A walking toy stands on one foot at a time. This is the sole of its left foot, and it has to keep the toy from falling toward the lifted side.

Datum: the middle of the foot, on the floor; x rearward, y toward the toy's middle, which is at y = 19.
- Two leg bars hang with their inner faces at y = 6.3. They pivot at x = -1.75 and 15.75, 6 mm up, on rivets with 2.5 mm tails and 7.5 mm heads. The bars have 0.15 mm of side float there.
- Under load, ankle and hip play let the foot tip 1.2 degrees, inner side up.
- The weight, 3.4 N, acts at y = 19 and x between -5 and 5, while the foot travels 7 mm each way.
- The right foot is cut away up to 7.2 mm high, to 12 mm beyond the toy's middle.
- A plastic foot, 60 x 35 mm with 13 mm corners, sits on top. Its 2 mm pegs at (-20, 0) and (17, 0) are spread underneath, with heads 0.7 mm high.

100,000 a year.

The weight acts outside the foot's own outline, so the sole has to reach under the other foot. Two prongs, 7 mm wide, run to y = 29.5, which is 10.5 mm past the toy's middle and 1.5 mm short of the other foot. At x = -13 and 24 they keep the weight between them over the whole stroke.

I stamp it from 0.7 mm mild steel. All the weight on the tip of one prong gives 3.4 x 22.5 = 77 N mm at its root, or 134 MPa for the flat strip; a bead 1 mm high stiffens it further.

Between the prongs a lug is bent up for the two ankle rivets. It rises to 14.5 mm, well above them, and leans on the bars there, so the float tips the foot only 0.7 degrees. The lug is bent 1.2 degrees past square. The unloaded prongs therefore dip, and lie flat once the play is taken up.

At the pegs the sheet is raised 1 mm, which keeps their heads off the floor.

The model, in FreeCAD:

```python
"""Left sole."""

import math
import FreeCAD as App
import Part
from FreeCAD import Vector

HEAVY = 0.7  # the sole's sheet
FOOT_L = 60
FOOT_W = 35
FOOT_TOE = 13
FOOT_X = 1
FOOT_Y = 19
KEY_X = 8
KEY_Z = 38
RUN = 0.1
FLOAT = 0.15
RIVET_TAIL = 2
MOTOR_Y = 9
MODULE = 0.5
MAIN_TEETH = 50
CRANK_TEETH = 18
BAR_GAP = 17.5
HIP_RISE = 17.5
ANKLE_Z = 6
WEB_T = 3.3
WEB_PLAY = 0.25
LEG_RIVET = (3.5, 2.5, 7.5, 1.1)  # shoulder, tail, head and its height
FOOT_PEGS_X = (-20, 17)
SOLE_INSET = 0.4
SOLE_DIMPLE = (5, 1)
PRONG_W, PRONG_REACH, PRONGS_X, PRONG_ROOM = 7, 10.5, (-13, 24), 1.5
SOLE_SET = 1.2  # degrees that the prongs dip, set on a gauge after riveting: the leg's play takes up as much, so the robot stands upright
RIB_L, RIB_W, RIB_H = 26, 1.6, 1  # the bead along each prong
ANKLE_LUG, LUG_RELIEF, LUG_TOP = 3.5, 1.25, 14.5  # the sole's lug rises well above the rivets and leans on the bars there, which keeps the ankle upright


def polar(radius, angle):
    return Vector(radius * math.cos(math.radians(angle)), radius * math.sin(math.radians(angle)), 0)


def trail(steps, heading=0, side=0):
    """The edges of a run of straights and (angle, radius) bends from the origin, or of a line beside it."""
    at, edges = Vector(), []
    for step in steps:
        start = at + polar(side, heading + 90)
        if isinstance(step, tuple):
            angle, radius = step[0], math.copysign(step[1], step[0])
            centre = at + polar(radius, heading + 90)
            middle, end = (centre + polar(radius - side, heading - 90 + angle * f) for f in (0.5, 1))
            edges.append(Part.Arc(start, middle, end).toShape())
            heading += angle
            at = centre + polar(radius, heading - 90)
        else:
            edges.append(Part.LineSegment(start, start + polar(step, heading)).toShape())
            at = at + polar(step, heading)
    return edges


def strip(steps, thick, heading=0):
    """The section of a bent strip whose middle line follows the steps."""
    left, right = (trail(steps, heading, way * thick / 2) for way in (1, -1))
    ends = [Part.makeLine(left[i].Vertexes[i].Point, right[i].Vertexes[i].Point) for i in (0, -1)]
    return Part.Face(Part.Wire([*left, ends[1], *reversed(right), ends[0]]))


def tab(plane, steps, thick, width):
    section = strip(steps, thick).translated(Vector(0, 0, -width / 2))
    return section.extrude(Vector(0, 0, width)).transformed(plane.toMatrix())


ARBOR = Vector(KEY_X, KEY_Z, 0)
CRANK = ARBOR + Vector(-BAR_GAP / 2, math.sqrt((MODULE * (MAIN_TEETH + CRANK_TEETH) / 2) ** 2 - (BAR_GAP / 2) ** 2), 0)
SLIDE = Vector(KEY_X, CRANK.y + HIP_RISE, 0)  # the middle of a hip slide at half lift
HIPS = [Vector(way * BAR_GAP / 2, 0, 0) for way in (-1, 1)]  # the pivots of the two leg bars, from there
ECCENTRIC_Y = MOTOR_Y + FLOAT
SEAT_Y = ECCENTRIC_Y + WEB_T + WEB_PLAY  # the inner face of the leg bars


def emboss(length, width, high, z):
    """A dimple, or a bead along y, that stands on z: the sizes of its flat top, with walls at 45 degrees."""
    top = width / 2
    base = top + high
    if length <= width:
        return Part.makeCone(base, top, high, Vector(0, 0, z))
    y = (length - width) / 2
    section = Part.makePolygon([
        Vector(-base, -y, z),
        Vector(base, -y, z),
        Vector(top, -y, z + high),
        Vector(-top, -y, z + high),
        Vector(-base, -y, z),
    ])
    middle = Part.Face(section).extrude(Vector(0, 2 * y, 0))
    end = Part.makeCone(base, top, high, Vector(0, y, z), Vector(0, 0, 1), 180)
    other_end = end.rotated(Vector(0, 0, 0), Vector(0, 0, 1), 180)
    return middle.multiFuse([end, other_end]).removeSplitter()


ANKLES_X = [(SLIDE + hip).x - FOOT_X for hip in HIPS]
ANKLE_Y = FOOT_Y - SEAT_Y + HEAVY / 2  # the middle of the sole's upright lug, from the foot's middle
SOLE_BEND, SOLE_HOLE = 1.5 * HEAVY, RIVET_TAIL + 2 * RUN
SOLE_ROOT = Vector(sum(ANKLES_X) / 2, ANKLE_Y - SOLE_BEND - 1, HEAVY / 2)
SOLE_LUG = [1, (90 + SOLE_SET, SOLE_BEND), LUG_TOP - SOLE_BEND - HEAVY / 2]
LUG_PLANE = App.Placement(SOLE_ROOT, App.Rotation(Vector(0, 1, 0), Vector(0, 0, 1), Vector(1, 0, 0), "ZXY"))
ANKLE = LUG_PLANE.multVec(trail([*SOLE_LUG[:2], SOLE_LUG[2] - LUG_TOP + ANKLE_Z])[-1].Vertexes[-1].Point)  # in the lug, between its rivets
SOLE_LUG_W = BAR_GAP + 2 * ANKLE_LUG
SOLE_EDGE = FOOT_Y - PRONG_REACH - PRONG_ROOM  # the other foot's prongs pass inboard of this
RIB_Y = FOOT_Y + PRONG_REACH - PRONG_W / 2 - RIB_L / 2


def prong(x, reach):
    r = PRONG_W / 2
    a, b = Vector(x - r, 0, 0), Vector(x + r, 0, 0)
    c, d = Vector(x + r, reach - r, 0), Vector(x - r, reach - r, 0)
    outline = Part.Wire([
        Part.makeLine(a, b),
        Part.makeLine(b, c),
        Part.Arc(c, Vector(x, reach, 0), d).toShape(),
        Part.makeLine(d, a),
    ])
    return Part.Face(outline).extrude(Vector(0, 0, HEAVY))


def sole_blank():
    """The left sole without its lug; the prongs reach past the robot's middle."""
    reach = FOOT_Y + PRONG_REACH
    length, width = FOOT_L - 2 * SOLE_INSET, FOOT_W - 2 * SOLE_INSET
    blank = Part.makeBox(length, width, HEAVY, Vector(-length / 2, -width / 2, 0))
    corners = [e for e in blank.Edges if e.BoundBox.ZLength > HEAVY / 2]
    blank = blank.makeFillet(FOOT_TOE - SOLE_INSET, corners)
    blank = blank.cut(Part.makeBox(2 * FOOT_L, FOOT_W, 3 * HEAVY, Vector(-FOOT_L, SOLE_EDGE, -HEAVY)))
    notch = SOLE_LUG_W + 2 * LUG_RELIEF
    blank = blank.cut(Part.makeBox(notch, FOOT_W, 3 * HEAVY, Vector(SOLE_ROOT.x - notch / 2, SOLE_ROOT.y, -HEAVY)))
    blank = blank.multiFuse([prong(x, reach) for x in PRONGS_X]).removeSplitter()
    corners = [e for e in blank.Edges if e.BoundBox.ZLength > HEAVY / 2 and abs(e.CenterOfMass.y - SOLE_EDGE) < 0.01]
    return blank.makeFillet(0.6, corners)


sole = sole_blank()
sole = sole.fuse(tab(LUG_PLANE, SOLE_LUG, HEAVY, SOLE_LUG_W)).removeSplitter()

across = Vector(0, math.cos(math.radians(SOLE_SET)), math.sin(math.radians(SOLE_SET)))
for hip in HIPS:
    sole = sole.cut(Part.makeCylinder((LEG_RIVET[1] + RUN) / 2, 2 * HEAVY, ANKLE + hip - across * HEAVY, across))

for places, length, width, high in (([(x, 0) for x in FOOT_PEGS_X], SOLE_DIMPLE[0], *SOLE_DIMPLE), ([(x, RIB_Y) for x in PRONGS_X], RIB_L, RIB_W, RIB_H)):
    for x, y in places:
        sole = sole.fuse(emboss(length, width, high, HEAVY).translated(Vector(x, y, 0)))
        sole = sole.cut(emboss(length, width, high, 0).translated(Vector(x, y, 0)))

for x in FOOT_PEGS_X:
    sole = sole.cut(Part.makeCylinder(SOLE_HOLE / 2, 10, Vector(x, 0, -5)))

result = sole.removeSplitter()
Part.show(result)
```
